The first reduction in a small robot's wheel drive is 26 to 1, from a brass worm on the motor's shaft. The worm has one right-handed start, module 0.5, a 20° pressure angle, a 6 mm pitch diameter and a lead angle of 4.8°; it turns at 7,300 rpm, and its axis crosses the wheel's at a distance of 9.5 mm. The wheel sits on a knurled brass seat, 6.06 mm across and 4 mm long, against a shoulder, and has to turn it. Its teeth see up to 11 N when the motor stalls. They are greased once, at assembly. We make twenty a year.

One start and 26 to 1 mean 26 teeth, with a pitch diameter of 13.05 mm; half of that and half the worm's 6 mm make up the 9.5 mm between the axes.

The worm slides along the teeth all the time, so I take acetal, which runs well against brass with little grease. The blank is turned, then hobbed at the worm's lead angle, so that its flanks lie along the thread.

The width is 4 mm, the full length of the seat. At 11 N the tooth root sees about 11 / (4 x 0.5 x 0.35) = 16 MPa, which acetal bears. The 6 mm bore is pressed over the knurl with 0.06 mm of grip, and almost 3 mm of material is left between bore and tooth roots to hold that grip. Lead-ins of 0.3 mm start it straight.

The model, in build123d:

```python
"""Worm wheel."""

import math
from build123d import *

LEAD_IN = 0.3  # at the mouths of the bores
MODULE, PRESSURE_ANGLE, BACKLASH = 0.5, 20, 0.08
WORM_WHEEL_Z = 26
WORM_PITCH_D = 6
LEAD_ANGLE = math.degrees(math.atan(MODULE / WORM_PITCH_D))  # under 5 degrees: it holds without a brake
SEAT_D = 6
WHEEL_W = 4  # the full length of the seat
X = Vector(1, 0, 0)
Z = Vector(0, 0, 1)


def teeth(count, helix=0):
    """Involute outline with a tooth on +x."""
    pitch_r = MODULE * count / 2 / math.cos(math.radians(helix))
    base_r, root_r, tip_r = pitch_r * math.cos(math.radians(PRESSURE_ANGLE)), pitch_r - 1.25 * MODULE, pitch_r + MODULE

    def involute(r):
        angle = math.acos(min(base_r / r, 1))
        return math.degrees(math.tan(angle) - angle)

    half = 90 / count - math.degrees(BACKLASH / 2 / pitch_r) + involute(pitch_r)
    flank = [(root_r, half - involute(root_r) + math.degrees(0.2 * MODULE / root_r))]  # flared at the root
    flank += [(r, half - involute(r)) for r in ((root_r + pitch_r) / 2, pitch_r, tip_r)]
    with BuildSketch() as outline:
        with BuildLine():
            for k in range(count):
                rising, falling, following = [[(X * r).rotate(Axis.Z, 360 * n / count + side * angle) for r, angle in flank] for n, side in ((k, -1), (k, 1), (k + 1, -1))]
                Spline(rising)
                Line(rising[-1], falling[-1])
                Spline(falling)
                Line(falling[0], following[0])
        make_face()
    return outline.sketch


def bore(d, length, lead=LEAD_IN):
    """The room of a hole from z = 0 up, with a lead-in at both ends."""
    with BuildPart() as room:
        with BuildSketch(Plane.XZ):
            Polygon((0, 0), (d / 2 + lead, 0), (d / 2, lead), (d / 2, length - lead), (d / 2 + lead, length), (0, length), align=None)
        revolve(axis=Axis.Z)
    return room.part


twist = math.degrees(WHEEL_W * math.sin(math.radians(LEAD_ANGLE)) / (MODULE * WORM_WHEEL_Z / 2))
with BuildPart() as wheel:
    add(Solid.extrude_linear_with_rotation(teeth(WORM_WHEEL_Z, LEAD_ANGLE).face().rotate(Axis.Z, -twist / 2), (0, 0, 0), Z * WHEEL_W, twist))
    add(bore(SEAT_D, WHEEL_W), mode=Mode.SUBTRACT)

result = wheel.part
```
